A battery door of 2 mm aluminium, 310 mm long and 256 mm high, is hinged along one upright edge and latched near the top of the other. Two foam pads on it press the battery into its socket, and their push twists the free lower corner open. Stiffen the door against that.

Datum: the door's inner face, midway between the pads.
- Pads: 30 × 30 mm, centres 95 mm to each side.
- Battery: 22 mm from the door.
- Latch: 98.5 mm to one side and 45 mm up; its nut is 22 mm across.
- Hinge nuts: 8 mm across, in a column 141.5 mm to the other side.
- Push: 110 N in all.
- One piece must suit left and right doors.
- 300 a year, for dusty sites.

Twist is the trouble, and a closed section resists it far better than more sheet. A channel welded to the door makes a flat box about 118 × 15 mm between wall centres. Its torsion constant is 4 × 1,770² × 2 / 266 = 94,000 mm⁴, against 320 mm⁴ for a 120 mm strip of the bare door. The windows and the gaps between weld stitches take some of that back.

I fold it from 2 mm 5052, the door's own thickness, so that both weld alike. It is 15 mm deep, which leaves 7 mm to the battery. It runs 265 mm, ending short of the hinge nuts, and from 92 mm below the pads' centres to 28 mm above, which clears the latch nut.

The pads reach the battery through two 34 mm square windows, with 2 mm free all round. Both ends are alike, so one piece fits either door.

The model, in build123d:

```python
"""Hatch stiffener. A channel that closes to a box on the hatch, so that the pack's pads, which reach through it, don't twist the free corner open"""

import math
from build123d import *

SKIN = 2
CHANNEL_L, CHANNEL_DEEP, CHANNEL_Z = 265, 15, (148, 268)  # the hatch's stiffener
PAD_SPAN, PAD_Z, PAD_WINDOW = 190, 240, 34
X, Y, Z = Vector(1, 0, 0), Vector(0, 1, 0), Vector(0, 0, 1)
CUT = Mode.SUBTRACT


def oblong(us, vs):
    return [(us[0], vs[0]), (us[1], vs[0]), (us[1], vs[1]), (us[0], vs[1])]


def around(middle, half):
    return middle - half, middle + half


def on(axis, level, outline):
    """An outline as points in space, on the plane square to that axis."""
    return [Vector({"x": (level, u, v), "y": (u, level, v), "z": (u, v, level)}[axis]) for u, v in outline]


def prism(axis, outline, start, end, mode=Mode.ADD, r=0):
    """Sketches an outline square to an axis and extrudes it from start to end."""
    low = min(start, end)
    with BuildSketch({"x": Plane.YZ.offset(low), "y": Plane.XZ.offset(-low), "z": Plane.XY.offset(low)}[axis]) as section:
        Polygon(*outline, align=None)
        if r:
            fillet(section.vertices(), r)
    extrude(section.sketch, amount=abs(end - start), dir={"x": X, "y": Y, "z": Z}[axis], mode=mode)


def block(xs, ys, zs, mode=Mode.ADD, r=0):
    prism("z", oblong(xs, ys), *zs, mode, r)


def wall(axis, a, b, start, end):
    """The face that the line a to b sweeps along an axis."""
    return on(axis, start, [a, b]) + on(axis, end, [b, a])


def rim(face):
    return list(zip(face, face[1:] + face[:1]))


def normal(face):
    return sum((a.cross(b) for a, b in rim(face)), Vector()).normalized()


def shared_edge(parent, child):
    """Where two faces meet: a point, the direction, and the stretch of each face's edge along it."""
    for a, b in rim(parent):
        along = (b - a).normalized()
        for ends in rim(child):
            reach = [(p - a).dot(along) for p in ends]
            if all((p - a).cross(along).length < 0.01 for p in ends) and min(max(reach), (b - a).length) - max(min(reach), 0) > 1:
                return a, along, [0, (b - a).length], reach


def folded(t, inward, *faces, bend=1):
    """Sheet metal from its faces drawn to sharp corners. The metal lies inward of the first face;
    each further face hangs on an earlier one by an inner radius of bend times t, with reliefs where the edge runs on."""
    faces = [[Vector(p) for p in face] for face in faces]
    if normal(faces[0]).dot(inward) > 0:
        faces[0].reverse()
    bends = []
    for j in range(1, len(faces)):
        i, (a, along, first, second) = next((i, edge) for i in range(j) if (edge := shared_edge(faces[i], faces[j])))
        if second[0] < second[1]:
            faces[j].reverse()
        into = {i: normal(faces[i]).cross(along), j: along.cross(normal(faces[j]))}
        angle = normal(faces[i]).get_signed_angle(normal(faces[j]), along)
        radius = (bend + 1) * t if angle > 0 else -bend * t
        bends.append((i, a, along, into, {i: first, j: sorted(second)}, angle, radius, radius * math.tan(math.radians(angle / 2))))
    flats, solids = [Face(Wire.make_polygon(face)) for face in faces], []
    for i, a, along, into, edges, angle, radius, setback in bends:
        ends = [max(e[0] for e in edges.values()), min(e[1] for e in edges.values())]
        for k, edge in edges.items():
            runs_on = [abs(edge[n] - ends[n]) > 4 * t for n in (0, 1)]
            strips = [([(ends if runs_on[n] else edge)[n] + way * t for n, way in enumerate((-1, 1))], setback)]
            strips += [((ends[n], ends[n] + way * t), setback + t) for n, way in enumerate((-1, 1)) if runs_on[n]]
            for stretch, depth in strips:
                flats[k] -= Face(Wire.make_polygon([a + along * u + into[k] * v for u, v in oblong(stretch, (-0.01, depth))]))
        for _, b, other, other_into, _, _, _, other_setback in bends:
            for k in into.keys() & other_into.keys():
                lean = along.dot(other_into[k])
                n = lean < 0
                clear_by = (a + along * ends[n] + into[k] * setback - b).dot(other_into[k])
                if abs(lean) > 0.3 and -t < clear_by < other_setback:
                    ends[n] += (other_setback - clear_by) / lean
        out, root = normal(faces[i]), a + into[i] * setback
        section = Face(Wire.make_polygon([root + along * u - out * v for u, v in oblong(ends, (0, t))]))
        solids.append(Solid.revolve(section, abs(angle), Axis(root - out * radius, along * math.copysign(1, angle))))
    solids += [Solid.extrude(flat.faces().sort_by(SortBy.AREA)[-1], normal(face) * -t) for flat, face in zip(flats, faces)]
    add(solids[0].fuse(*solids[1:], tol=1e-4))


low, high = (z - PAD_Z for z in CHANNEL_Z)
ends = around(0, CHANNEL_L / 2)
with BuildPart() as part:
    folded(SKIN, -Z, wall("x", (low, CHANNEL_DEEP), (high, CHANNEL_DEEP), *ends), *(wall("x", (v, CHANNEL_DEEP), (v, 0), *ends) for v in (low, high)))
    for u in around(0, PAD_SPAN / 2):
        block(around(u, PAD_WINDOW / 2), around(0, PAD_WINDOW / 2), (0, CHANNEL_DEEP), CUT, r=3)

result = part.part
```
